The plate closes the motor of a robot joint and holds the shaft's rear ball bearing, 37 across and 7 wide, true to the motor's carrier. From the carrier's end face, and from one of its screws as zero degrees, the carrier has an 85 bore, a 98 outside and three M3 threads on a 91.5 circle; the winding, 80 across, ends 1 mm below that face; the bearing stands from 1 to 8 above it; and at 8 a brake 68 across with a 30.6 bore is screwed on by three M3 on a 61 circle from 30 degrees, beside three M3 studs on a 76.6 circle from 60 degrees that carry electronics and cap. The gear pushes the shaft either way with about 400 N, the brake holds 3 N m, and 120 plates a year are needed.

All that matters here is round and on one axis, so the plate is turned from 6061-T6 bar, then drilled and tapped.

A collar 3.5 long fits the carrier's 85 bore and centres the plate. Its wall is 1.5, which keeps it 1 mm clear of the winding. The plate itself is 8 thick and 97.6 across.

The bearing sits in a 37 seat, 7 deep, on a lip 1 mm thick with a 34 bore. The brake shuts the seat from above, so the outer ring is held both ways. On the lip, 400 N give 400/(π x 37 x 1) = 3.4 MPa of shear; the other way, each brake screw takes 133 N.

Three 3.4 holes take the carrier's screws. The six M3 threads for brake and studs run through the full 8 mm.

The part in CadQuery (millimetres):

```python
"""Large bearing plate. The carrier's end face is z = 106.5, z points toward the brake, and one of the carrier's screws lies on +x."""

import cadquery as cq

COLLAR = (3.5, 1.5)
PILLAR_ANGLE = 60
BRAKE_ANGLE = 30
CLEARANCE = {3: 3.4}

# Heights z run along the joint's axis, from the output end toward the cap.
carrier, stator, brake = 98, 85, 68
bearing_d, bearing_t = 37, 7
pillar_r = 38.3
wall_circle = (stator + carrier) / 4
z_rear = 105.5
z_fixed = z_rear + 2
z_brake = z_fixed + bearing_t

# Its collar centres it in the carrier, round the stator's wound end.
# The rear bearing's outer ring is clamped between its lip and the brake.
bearing, seat, z = bearing_d / 2, stator / 2 - 0.02, z_rear + 1
profile = [
    (bearing - 1.5, z),
    (seat - COLLAR[1], z),
    (seat - COLLAR[1], z - COLLAR[0]),
    (seat, z - COLLAR[0]),
    (seat, z),
    (carrier / 2 - 0.2, z),
    (carrier / 2 - 0.2, z_brake),
    (bearing, z_brake),
    (bearing, z_fixed),
    (bearing - 1.5, z_fixed),
]

plate = (
    cq.Workplane("XZ")
    .polyline(profile)
    .close()
    .revolve(360, (0, 0), (0, 1))
    .faces(">Z")
    .edges()
    .chamfer(0.4)
    .faces("<Z")
    .edges(cq.selectors.RadiusNthSelector(-1))
    .chamfer(0.3)
)

# Screws into the carrier
plate = (
    plate.faces(">Z")
    .workplane(origin=(0, 0, 0))
    .polarArray(wall_circle, 0, 360, 3)
    .hole(CLEARANCE[3])
)

# Tapped holes for the pillars and the brake
plate = (
    plate.faces(">Z")
    .workplane(origin=(0, 0, 0))
    .polarArray(pillar_r, PILLAR_ANGLE, 360, 3)
    .hole(3)
    .faces(">Z")
    .workplane(origin=(0, 0, 0))
    .polarArray((brake - 7) / 2, BRAKE_ANGLE, 360, 3)
    .hole(3)
)

result = plate
```
